We need a removable piece of deck that covers the electrics in the base of a soldering cell. Take x from the cell's middle and y rearward from the hood's face, in mm.

- The gap to fill runs from x 272 to 398 and from y −22 to 658.5. The fixed deck on both sides is 6 above the cross members, and the surface must be flush for cleaning.
- The cross members are 40 wide, centred at y −2, 385 and 640. They have M5 threads at (300, 375) and (300, 630).
- A tip cleaner stands on the panel. Its feet have 4.5 holes at x 347 and 373, y 249 and 375. Its air tube comes up at (360, 307) in a grommet for a 16 hole.
- An earth lug sits underneath at (380, 605).

A technician may lean on it with 200 N. It must lift out from above and leave through the hood's front opening. The fixture comes off first, but the sliding table beside the panel stays: it overhangs the panel to x 305, and is 18 above the deck at its lowest. Flux and solder drops fall on it. We build 150 a year.

The panel has to be flush, stiff over the widest gap between cross members, and quick to lift. It is laser-cut from 6 mm aluminium 5052-H32, which fills the step exactly, and anodised. Anodising insulates, so a spot of 12 across is masked round the earth hole on the underside.

The longest free span is 347. With 200 N in its middle, bending stress is 200 × 347 / 4 / 751 = 23 MPa and the sag about 1.1 mm, so it needs no ribs.

It is 125.2 wide, which leaves 0.4 on each side so that it doesn't jam on the way up. At the ends it is 0.2 and 1 short. The table overhangs it by 305 − 272.4 = 32.6, so it doesn't go straight up: with the table pushed forward off the screws, it is raised 12, moved 35 outward and then lifted out.

Two countersunk M5 screws hold it and leave nothing standing above the deck. The cleaner's four holes and the earth hole are tapped M4 in the plate itself: 6 mm gives more than eight turns, and no loose nut can fall into the electrics.

The part in build123d (millimetres):

```python
"""Right outer panel."""

import math
from build123d import *

DOWN = (0, 0, -1)
CUT = Mode.SUBTRACT
CLEAR = {3: 3.4, 4: 4.5, 5: 5.5, 6: 6.6, 8: 9}
SHEET = 1.5
BUSH_HOLE = 16


def grid(xs, ys):
    return [(x, y) for x in xs for y in ys]


def pair(half, middle=0):
    return middle - half, middle + half


def on_z(z, points):
    return [(x, y, z) for x, y in points]


DEPTH = 660
DECK = 118
DECK_T = 6
BASE_FRONT = -22
DECK_SEAM = 398
UNDER_DECK = DECK - DECK_T
MEMBER_Y = (-2, 385, 640)
MODULE_X = 220
MODULE_HALF = 51
DECK_STRIP, DECK_Y, DECK_SCREW_X = pair(MODULE_HALF + 1, MODULE_X), (BASE_FRONT + 0.2, DEPTH - SHEET - 1), {"inner": 150, "outer": 300}
POST_PLATE, PANEL_GAP, PANEL_EARTHS = (46, 48), 0.4, {"inner": (70, 605), "outer": (380, 605)}
BED_SCREW_Y = -10
CLEANER_AT = (360, 262)
CLEANER_L = 100
CLEANER_SCREWS, CLEANER_AIR_Y = grid(pair(13), (-13, CLEANER_L + 13)), 45


def outline(points):
    """A face through (x, y) or (x, y, corner radius)."""
    corners = []
    for before, here, after in zip(points[-1:] + points[:-1], points, points[1:] + points[:1]):
        p, r = Vector(*here[:2]), here[2] if len(here) > 2 else 0
        u, v = (Vector(*before[:2]) - p).normalized(), (Vector(*after[:2]) - p).normalized()
        half = math.radians(u.get_angle(v)) / 2
        corners.append([p + u * (r / math.tan(half)), p + (u + v).normalized() * (r / math.sin(half) - r), p + v * (r / math.tan(half))] if r else [p])
    edges = []
    for here, after in zip(corners, corners[1:] + corners[:1]):
        if len(here) == 3:
            edges.append(Edge.make_three_point_arc(*here))
        if (after[0] - here[-1]).length > 1e-6:
            edges.append(Edge.make_line(here[-1], after[0]))
    return Face(Wire(edges))


def rectangle(us, vs, r=0):
    return [(us[0], vs[0], r), (us[1], vs[0], r), (us[1], vs[1], r), (us[0], vs[1], r)]


def prism(axis, span, *outlines, mode=Mode.ADD):
    """Extrudes outlines along an axis: (y, z) along X, (x, z) along Y, (x, y) along Z."""
    low, high = sorted(span)
    plane = {"X": Plane.YZ.offset(low), "Y": Plane.XZ.offset(-high), "Z": Plane.XY.offset(low)}[axis]
    extrude([plane * outline(o) for o in outlines], amount=high - low, dir=plane.z_dir, mode=mode)


def block(xs, ys, zs, r=0, mode=Mode.ADD):
    prism("Z", zs, rectangle(xs, ys, r), mode=mode)


def facing(point, way):
    return Plane(point, z_dir=way).location


def rod(points, way, d, length, mode=Mode.ADD):
    with Locations(*[facing(p, way) for p in points]):
        Cylinder(d / 2, length, align=(Align.CENTER, Align.CENTER, Align.MIN), mode=mode)


def drill(points, way, d, depth):
    rod(points, way, d, depth, CUT)


def countersink(points, depth):
    """Downward, for an ISO 10642 M5 screw."""
    with Locations(*points):
        CounterSinkHole(CLEAR[5] / 2, 5.6, depth, 90)


side = 1
which = "outer"

(cx, cy), inner = CLEANER_AT, which == "inner"
with BuildPart() as part:
    block((PANEL_GAP / 2, DECK_STRIP[0] - PANEL_GAP) if inner else (DECK_STRIP[1] + PANEL_GAP, DECK_SEAM - PANEL_GAP), DECK_Y, (UNDER_DECK, DECK))
    countersink([(DECK_SCREW_X[which], y + BED_SCREW_Y, DECK) for y in MEMBER_Y[1:]], DECK_T)
    drill(on_z(DECK, [PANEL_EARTHS[which]]), DOWN, 4, DECK_T)
    if inner:
        block((0, POST_PLATE[0] + PANEL_GAP), (BASE_FRONT, POST_PLATE[1] + PANEL_GAP), (UNDER_DECK, DECK), mode=CUT)
    else:
        drill([(cx, cy + CLEANER_AIR_Y, DECK)], DOWN, BUSH_HOLE, DECK_T)
        drill([(cx + x, cy + y, DECK) for x, y in CLEANER_SCREWS], DOWN, 4, DECK_T)
    if side < 0:
        mirror(about=Plane.YZ, mode=Mode.REPLACE)

result = part.part
```
